A camera head has to learn where its pan limits are, 159° either way from home, from a single slotted optical switch. This part turns with the worm wheel and interrupts the beam.

Datum: the wheel's axis and its upper face. The wheel offers a round pilot, 10 mm across and 1 mm high, and two M2 threads opposite each other at a radius of 8.5 mm, which at home stand 90° to either side of the switch. The switch is fixed, and its 2 mm slot is centred at a radius of 15.5 mm. The slot opens downward at 3.5 mm above the face and ends at 7.7 mm. At home the switch stands at 0°.

The beam must break at each limit. The controller then runs on for 5.5° and looks again: at one limit the beam must still be broken, at the other it must be free. The gearbox is greased, and there is no load. Yearly need: 600.

Two flags of different widths answer the question with one switch. At a radius of 15.5 mm, a 3 mm flag covers 11.1° and a 1 mm flag 3.7°. After 5.5° the first still breaks the beam and the second has passed. Each flag's leading edge lies at 159°, so their middles stand at 164.6° on one side and 160.8° on the other.

I cut the vane by laser from 0.5 mm stainless steel 304 and bend the flags up. The steel needs no coating, and the thin sheet leaves 0.75 mm on either side in the slot.

The flags rise 5.8 mm above the wheel's face, 2.3 mm into the slot and 1.9 mm short of its end. The ring is 24 mm across. Its 10.2 mm hole centres it on the pilot, and two 2.2 mm holes take the M2 screws, which fix its angle to the wheel.

The part in FreeCAD (millimetres):

```python
"""Pan vane. Its 0°, where the switch stands at home, lies on +y."""

import math
import FreeCAD as App
import Part
from FreeCAD import Vector

PAN_LIMIT = 159
CLEAR = {2: 2.2, 2.5: 2.9, 3: 3.4, 4: 4.5, 5: 5.5, 6.35: 6.6}  # clearance drills
WHEEL_PILOT_D = 10
VANE, VANE_RING_D, VANE_PLAY, VANE_R, VANE_HEIGHT, VANE_BEND_R, VANE_SCREW_R = 0.5, 24, 0.2, 15.5, 5.8, 0.5, 8.5
WIDE_FLAG, NARROW_FLAG = 3, 1
WIDE_ANGLE, NARROW_ANGLE = (math.degrees(math.asin(width / 2 / VANE_R)) for width in (WIDE_FLAG, NARROW_FLAG))
PAN_FLAGS = [(PAN_LIMIT + WIDE_ANGLE, WIDE_FLAG), (-PAN_LIMIT - NARROW_ANGLE, NARROW_FLAG)]
flags = PAN_FLAGS

inner, outer = VANE_R - VANE / 2, VANE_R + VANE / 2
bend_y, bend_z = inner - VANE_BEND_R, VANE + VANE_BEND_R


def bend(radius):
    """Quarter arc from the flat of the vane up to its flag."""
    mid = radius * math.sqrt(0.5)
    return Part.Arc(
        Vector(0, bend_y, bend_z - radius),
        Vector(0, bend_y + mid, bend_z - mid),
        Vector(0, bend_y + radius, bend_z),
    ).toShape()


section = Part.Face(Part.Wire([
    Part.makeLine(Vector(0, VANE_SCREW_R, 0), Vector(0, bend_y, 0)),
    bend(VANE_BEND_R + VANE),
    Part.makeLine(Vector(0, outer, bend_z), Vector(0, outer, VANE_HEIGHT)),
    Part.makeLine(Vector(0, outer, VANE_HEIGHT), Vector(0, inner, VANE_HEIGHT)),
    Part.makeLine(Vector(0, inner, VANE_HEIGHT), Vector(0, inner, bend_z)),
    bend(VANE_BEND_R),
    Part.makeLine(Vector(0, bend_y, VANE), Vector(0, VANE_SCREW_R, VANE)),
    Part.makeLine(Vector(0, VANE_SCREW_R, VANE), Vector(0, VANE_SCREW_R, 0)),
]))

ring = Part.makeCylinder(VANE_RING_D / 2, VANE)
for angle, width in flags:
    flag = section.translated(Vector(-width / 2, 0, 0)).extrude(Vector(width, 0, 0))
    ring = ring.fuse(flag.rotated(Vector(0, 0, 0), Vector(0, 0, 1), angle))
ring = ring.removeSplitter()

ring = ring.cut(Part.makeCylinder((WHEEL_PILOT_D + VANE_PLAY) / 2, 3 * VANE, Vector(0, 0, -VANE)))
for x in (VANE_SCREW_R, -VANE_SCREW_R):
    ring = ring.cut(Part.makeCylinder(CLEAR[2] / 2, 3 * VANE, Vector(x, 0, -VANE)))

result = ring
Part.show(result)
```
